- The single body of a small two-wheel robot; 60 a year.
- Datum: floor under the axle's middle; x forward, y left, z up, mm.
- Two servos, shafts outward at x 0, z 30.25. Flanges seat at y ±31; cases 40 × 20, centred at x −10, reach 26.6 inward. M4 screws at (x, z) (−34.25, 35.25) and (14.25, 25.25). Stall 0.31 N m.
- Wheels' inner faces: y ±43.
- Steel ball, 12 mm, centre (−76.6, 0, 6): rolls freely, carries 2 N, stays in when lifted.
- 9 V battery, 24.5–26.5 (x) × 46.5–48.5 (y) × 15.5–17.5 (z): rear face x −67.6, base y 24, top below z 40.5. Its snap adds 1.8. Enters from the right, without tools.
- Controller on spacers at z 45; M3 at (x, y) (−40.03, −24.13), (−38.76, 24.13), (12.04, −19.05), (12.04, 8.89).
- Leads rise from below; 2.5 mm cable tie at x −14, left edge.
- Add-ons on top: 100 g. Storage: 50 °C.

The servos and the battery hang below one level and the controller stands on it, so I make a 4.5 mm deck with its top at z 45 and print it top down in ABS. Tabs, bracket and leg then grow upward, and only the battery's strap needs support. PLA would creep at 50 °C where it is a loaded spring.

The deck is 78 mm wide, 4 mm clear of each wheel. The rear one of its two windows lets the leads up, and a groove takes the tie. Ribs behind the servo tabs give the M4 threads 9.5 mm, so no nuts are needed. At stall each screw takes 0.31 / 0.0495 = 6.3 N.

The battery's width varies by 2 mm. A 31 mm leaf presses it to a rear jaw, and a 1.2 mm step holds its snap until it is pushed forward.

The ball sits under a pad, between two 0.5 mm lips. One lip is on a 30 mm finger slit from the leg, which bends where a short jaw would crack between layers.

The part in FreeCAD (millimetres):

```python
"""Frame."""

import FreeCAD as App
import Part
from FreeCAD import Vector

SIDES = -1, 1  # right, left
TYRE_D = 60.5
AXLE_Z = TYRE_D / 2
EDGE = 0.4  # chamfer on the print bed, and lead-in
SERVO_MID = -10  # middle of the case, from the shaft
FLANGE_PITCH_L, FLANGE_PITCH_W = 48.5, 10
DECK_REAR, DECK_FRONT, DECK_W = -74, 22.5, 78
DECK_TOP, DECK_T, DECK_R = 45, 4.5, 5
DECK_UNDER = DECK_TOP - DECK_T
WINDOWS = ((-63.5, -46), (-25, 7.5))  # from x, to x
WINDOW_W, WINDOW_R = 63.5, 2.5
CORNER_HOLE_D = 2
TAB_FACE, TAB_T, TAB_BOTTOM = 31, 4.5, 17.5
TAB_SPAN, TAB_GAP = 59, 40.8  # over and between the two tabs of one servo
RIB_W, RIB_T, RIB_R = FLANGE_PITCH_L - TAB_GAP, 5, 1.5  # behind each tab
SERVO_BOLT_D = 4
SERVO_BOLT_PITCH = 0.7
BATTERY_L = 44.5
LEAST_W, MOST_W, MOST_H, MOST_L = 24.5, 26.5, 17.5, 48.5  # the standard's limits
BATTERY_REAR, BATTERY_END = -67.6, -20.5
BATTERY_BASE = BATTERY_END + BATTERY_L
STUD_FLOOR = 0.3
SNAP_T = 1.5
BRACKET_W, BRACKET_BOTTOM = 21, 20.3
BRACKET_CHAMFER, BRACKET_LIP = 1.5, 1.5
BATTERY_ROOM, SUPPORT_SCAR = 0.4, 0.3  # round the largest battery, and for the strap's rough face
STRAP_TOP = DECK_UNDER - MOST_H - BATTERY_ROOM - SUPPORT_SCAR
STRAP_Y, STRAP_W = 2.5, 12
WALL_X, WALL_T, WALL_FOOT = -36, 3, 2.5
STOP_W, STOP_T, STOP_BOTTOM = 3.5, 5, 32
STEP, STEP_W, STEP_LAND, STEP_LEAD = 1.2, 3, 1.5, 1 / 3  # how far it stands behind the snap; the slope of its lead-in
STEP_SECTIONS = ((34.5, 3), (DECK_UNDER, 6.5))  # height and length
STEP_Y = BATTERY_BASE - MOST_L - STUD_FLOOR - SNAP_T - BATTERY_ROOM
SLEEVE_FRONT = BATTERY_REAR + MOST_W + STEP + BATTERY_ROOM
LEAF_ROOT_X, LEAF_ROOT_Y, LEAF_NOSE_Y = -39, 21, -10
LEAF_ROOT_T, LEAF_TIP_T, LEAF_PRELOAD = 2.2, 1.1, 0.8
LEAF_NOSE_X = BATTERY_REAR + LEAST_W - LEAF_PRELOAD
LEAF_NOSE, LEAF_RAMP_L = 1.2, 6
LEAF_BOTTOM = 27.5  # over the wall's haunch and the left servo's lead
NOTCH_FRONT, NOTCH_RIGHT, NOTCH_R = -32.5, -21, 1
BALL_D = 12
BALL_X = -76.6
FOOT_Z, FOOT_D = 3, 15.8
LEG_SECTIONS = ((FOOT_Z, BALL_X, FOOT_D), (12, -76.4, 15.2), (28, -75.2, 11.8), (DECK_TOP, DECK_REAR, 8))
CUP_PLAY, CUP_LIP = 0.25, 0.5
CUP_PAD_D, CUP_PAD_H = 4, 1
CUP_SLOT_W, CUP_SLOT_TOP = 3.4, 12
FINGER_W, FINGER_L, FINGER_GAP, FINGER_BACK_GAP = 7.5, 30, 0.6, 1.4
FINGER_LEAN = (10, 4)  # inward and forward, with the leg
SLIT_CHAMFER = 0.8  # blunts the leg's edges beside the finger to a bead's width
UNO_X = -54
UNO_W = 53.34
UNO_HOLES = ((13.97, 2.54), (15.24, 50.8), (66.04, 7.62), (66.04, 35.56))
BOARD_SCREW_D = 3
BOARD_SCREW_PITCH = 0.5
TIE_X = -14
TIE_W = 2.5
TIE_T = 1
TIE_GROOVE = TIE_T + 0.2
RAIL_W = (DECK_W - WINDOW_W) / 2
BOARD_HOLES = [(UNO_X + x, y - UNO_W / 2) for x, y in UNO_HOLES]
CORNER_HOLES = [(x, side * (DECK_W / 2 - DECK_R)) for x in (DECK_REAR + DECK_R, DECK_FRONT - DECK_R) for side in SIDES]

# Each seat is a point on the surface and the direction into the part
BOLT_SEATS = [
    (Vector(SERVO_MID + end * FLANGE_PITCH_L / 2, side * TAB_FACE, AXLE_Z - end * FLANGE_PITCH_W / 2), Vector(0, -side, 0))
    for side in SIDES for end in (-1, 1)]
TAP_RUN_OUT = 4  # pitches of room beyond a thread
TAPPED_HOLES = [
    *[(seat, SERVO_BOLT_D, SERVO_BOLT_PITCH, TAB_T + RIB_T) for seat in BOLT_SEATS],
    *[((Vector(x, y, DECK_TOP), Vector(0, 0, -1)), BOARD_SCREW_D, BOARD_SCREW_PITCH, DECK_T) for x, y in BOARD_HOLES]]


def prism(points, direction):
    """Solid from a closed outline, extruded along direction."""
    return Part.Face(Part.makePolygon(points + points[:1])).extrude(direction)


def upright_edges(solid):
    """The vertical edges of a prism."""
    return [e for e in solid.Edges if e.BoundBox.ZLength > 1]


def deck_plate(start, end, width, radius):
    """Plate with rounded corners, as thick as the deck."""
    plate = Part.makeBox(end - start, width, DECK_T, Vector(start, -width / 2, DECK_UNDER))
    return plate.makeFillet(radius, upright_edges(plate))


# Deck with its two windows
frame = deck_plate(DECK_REAR, DECK_FRONT, DECK_W, DECK_R)
for start, end in WINDOWS:
    frame = frame.cut(deck_plate(start, end, WINDOW_W, WINDOW_R))
frame = frame.makeChamfer(EDGE, [e for e in frame.Edges if e.CenterOfMass.z > DECK_TOP - 0.01])

# Notch under the Uno, in which the leaf spring stands on the print bed and the right servo's lead comes up
notch_rear, wall_right = WINDOWS[0][1] - WINDOW_R, STRAP_Y - STRAP_W / 2
notch = prism([Vector(x, y, DECK_UNDER) for x, y in (
    (notch_rear, NOTCH_RIGHT), (NOTCH_FRONT, NOTCH_RIGHT), (NOTCH_FRONT, wall_right), (WALL_X, wall_right),
    (WALL_X, LEAF_ROOT_Y), (notch_rear, LEAF_ROOT_Y))], Vector(0, 0, DECK_T))
notch = notch.makeFillet(NOTCH_R, [e for e in upright_edges(notch) if e.CenterOfMass.x > NOTCH_FRONT - 0.01])
frame = frame.cut(notch)

# Groove under the left rail for the cable tie
frame = frame.cut(Part.makeBox(TIE_W + 1, RAIL_W, TIE_GROOVE, Vector(TIE_X - (TIE_W + 1) / 2, DECK_W / 2 - RAIL_W, DECK_UNDER)))

# Four servo tabs; their ribs stiffen them and give the M4 threads two diameters
tab_start, tab_end = SERVO_MID + TAB_GAP / 2, SERVO_MID + TAB_SPAN / 2
tab_y = TAB_FACE - TAB_T
rib_end, rib_y = tab_start + RIB_W, tab_y - RIB_T
tab = prism([Vector(x, y, TAB_BOTTOM) for x, y in (
    (tab_start, rib_y), (rib_end, rib_y), (rib_end, tab_y), (tab_end, tab_y), (tab_end, TAB_FACE), (tab_start, TAB_FACE))],
    Vector(0, 0, DECK_UNDER - TAB_BOTTOM))
tab = tab.makeFillet(RIB_R, [e for e in upright_edges(tab) if e.CenterOfMass.y < rib_y + 0.01])
tab = tab.makeFillet(0.6, [e for e in upright_edges(tab) if e.CenterOfMass.y > TAB_FACE - 0.01 or e.CenterOfMass.x > tab_end - 0.01])
tab = tab.makeChamfer(EDGE, [e for e in tab.Edges if e.CenterOfMass.z < TAB_BOTTOM + 0.01])
tabs = [tab, tab.mirror(Vector(SERVO_MID, 0, 0), Vector(1, 0, 0))]
tabs += [t.mirror(Vector(0, 0, 0), Vector(0, 1, 0)) for t in tabs]

# Rear jaw of the battery bracket, with its lip; the battery slides in along it from the right
lip_x = BATTERY_REAR + BRACKET_LIP
jaw = prism([Vector(x, -BRACKET_W / 2, z) for x, z in (
    (DECK_REAR, DECK_UNDER), (DECK_REAR, BRACKET_BOTTOM + BRACKET_CHAMFER), (DECK_REAR + BRACKET_CHAMFER, BRACKET_BOTTOM),
    (BATTERY_REAR, BRACKET_BOTTOM), (lip_x, STRAP_TOP - EDGE), (lip_x, STRAP_TOP),
    (BATTERY_REAR, STRAP_TOP + BRACKET_LIP), (BATTERY_REAR, DECK_UNDER))], Vector(0, BRACKET_W, 0))

# A strap under the battery ties the jaw to a front wall:
# no 6LR61 can drop out, and a load on the caster can't open the bracket
haunch_x, wall_front = SLEEVE_FRONT - BRACKET_LIP, WALL_X + WALL_T
strap = prism([Vector(x, wall_right, z) for x, z in (
    (BATTERY_REAR, STRAP_TOP), (BATTERY_REAR, BRACKET_BOTTOM), (wall_front - BRACKET_CHAMFER, BRACKET_BOTTOM),
    (wall_front, BRACKET_BOTTOM + BRACKET_CHAMFER), (wall_front, DECK_UNDER - 2 * WALL_FOOT), (wall_front + WALL_FOOT, DECK_UNDER),
    (WALL_X, DECK_UNDER), (WALL_X, STRAP_TOP + WALL_X - haunch_x), (haunch_x, STRAP_TOP))], Vector(0, STRAP_W, 0))

# Lengthwise the battery lies between a stop at its base and a step that its snap drops behind
stop = Part.makeBox(STOP_W, STOP_T, DECK_UNDER - STOP_BOTTOM, Vector(BATTERY_REAR, BATTERY_BASE, STOP_BOTTOM))
step_outlines = []
for z, length in STEP_SECTIONS:
    points = [Vector(BATTERY_REAR + STEP + x, STEP_Y + y, z) for x, y in (
        (0, 0), (-STEP_W, 0), (-STEP_W, -length), ((STEP_LAND - length) * STEP_LEAD, -length), (0, -STEP_LAND))]
    step_outlines.append(Part.makePolygon(points + points[:1]))
step = Part.makeLoft(step_outlines, True, True)

# The leaf presses the battery to the jaw and behind the step, with 1.3 N on the narrowest and 4.5 N on the widest.
# Its ramp lets the battery in; pushed forward off the step, the battery slides out again.
# It bends along its layers, and is drawn free, as it is printed: the battery bends it back by what the two share
neck_x, neck_y = LEAF_NOSE_X + LEAF_NOSE, LEAF_NOSE_Y + 3 * LEAF_NOSE
ramp_y = LEAF_NOSE_Y - LEAF_RAMP_L
leaf = prism([Vector(x, y, LEAF_BOTTOM) for x, y in (
    (LEAF_ROOT_X, tab_y), (LEAF_ROOT_X, LEAF_ROOT_Y), (neck_x, neck_y), (LEAF_NOSE_X, LEAF_NOSE_Y + LEAF_NOSE),
    (LEAF_NOSE_X, LEAF_NOSE_Y), (SLEEVE_FRONT, ramp_y), (SLEEVE_FRONT + LEAF_TIP_T, ramp_y + LEAF_TIP_T / 2),
    (neck_x + LEAF_TIP_T, LEAF_NOSE_Y), (neck_x + LEAF_TIP_T, neck_y), (LEAF_ROOT_X + LEAF_ROOT_T, LEAF_ROOT_Y),
    (LEAF_ROOT_X + LEAF_ROOT_T, tab_y))], Vector(0, 0, DECK_TOP - LEAF_BOTTOM))
frame = frame.fuse(tabs + [jaw, strap, stop, step, leaf]).removeSplitter()

# The ball's sprung lip is the tip of a finger in the leg's left side; the jaw makes room for it
finger = App.Placement(
    Vector(BALL_X, BALL_D / 2 - CUP_LIP, FOOT_Z),
    App.Rotation(Vector(1, 0, 0), FINGER_LEAN[0]) * App.Rotation(Vector(0, 1, 0), FINGER_LEAN[1]))
room_w = FINGER_W + FINGER_GAP
room = Part.makeBox(room_w, FOOT_D, 2 * FINGER_L, Vector(-room_w / 2, 0, -FINGER_L))
frame = frame.cut(room.transformed(finger.toMatrix()))

# Caster leg, widening to its foot
leg = Part.makeLoft([Part.Wire(Part.makeCircle(d / 2, Vector(x, 0, z))) for z, x, d in LEG_SECTIONS], True, False, False, 8)
frame = frame.fuse(leg).removeSplitter()

# Three slits free the finger, the one behind it with a round end. It gives 1 mm under 8 N, and holds the ball against a pull of 4 N
slit_x = FINGER_W / 2 + FINGER_GAP
back_top, front_top = Vector(-slit_x, -FINGER_BACK_GAP, FINGER_L), Vector(-slit_x, 0, FINGER_L)
outline = Part.makePolygon([
    front_top, Vector(-slit_x, FOOT_D, FINGER_L), Vector(-slit_x, FOOT_D, -FINGER_L),
    Vector(-slit_x, -FINGER_BACK_GAP, -FINGER_L), back_top])
round_end = Part.Arc(back_top, Vector(-slit_x, -FINGER_BACK_GAP / 2, FINGER_L + FINGER_BACK_GAP / 2), front_top).toShape()
slits = Part.Face(Part.Wire(outline.Edges + [round_end])).extrude(Vector(2 * slit_x, 0, 0))
slits = slits.cut(Part.makeBox(FINGER_W, FOOT_D, 2 * FINGER_L, Vector(-FINGER_W / 2, 0, -FINGER_L)))
frame = frame.cut(slits.transformed(finger.toMatrix()))
to_finger = finger.inverse()
slit_edges = [
    e for e in frame.Edges
    if isinstance(e.Curve, Part.BSplineCurve) and abs(abs(to_finger.multVec(e.CenterOfMass).x) - slit_x) < 0.01]
frame = frame.makeChamfer(SLIT_CHAMFER, slit_edges)

# The cup's mouth is set off to the left and ends in that slit, which leaves a fixed lip on the right
mouth_h = BALL_D / 2 - FOOT_Z
mouth = Part.makeCylinder(BALL_D / 2 + CUP_PLAY, mouth_h, Vector(BALL_X, CUP_PLAY + CUP_LIP, FOOT_Z))
mouth = mouth.cut(Part.makeBox(
    FOOT_D, FOOT_D, mouth_h, Vector(BALL_X - FOOT_D / 2, BALL_D / 2 - CUP_LIP - FINGER_BACK_GAP / 2, FOOT_Z)))
frame = frame.cut(mouth)

# Ball cup, the pad in its crown that carries the weight, and the slot on the right
cup = Part.makeSphere(BALL_D / 2 + CUP_PLAY, Vector(BALL_X, 0, BALL_D / 2 + CUP_PLAY))
pad = Part.makeCylinder(CUP_PAD_D / 2, CUP_PAD_H, Vector(BALL_X, 0, BALL_D))
frame = frame.cut(cup.cut(pad))
frame = frame.cut(Part.makeBox(CUP_SLOT_W, FOOT_D, CUP_SLOT_TOP - FOOT_Z, Vector(BALL_X - CUP_SLOT_W / 2, -FOOT_D, FOOT_Z)))

# M4 in the tabs, M3 on the Uno's pattern; printed at the core size, so that the tap has stock to cut.
# The M3 have only the deck's 1.5 diameters, since servos and battery lie right below; they carry 25 g.
for (point, inward), d, pitch, length in TAPPED_HOLES:
    core_r = (d - pitch) / 2
    frame = frame.cut(Part.makeCylinder(core_r, length + TAP_RUN_OUT * pitch, point, inward))
    frame = frame.cut(Part.makeCone(d / 2, core_r, pitch / 2, point, inward))

# Corner holes for add-ons
for x, y in CORNER_HOLES:
    frame = frame.cut(Part.makeCylinder(CORNER_HOLE_D / 2, DECK_T, Vector(x, y, DECK_UNDER)))

result = frame
Part.show(result)
```
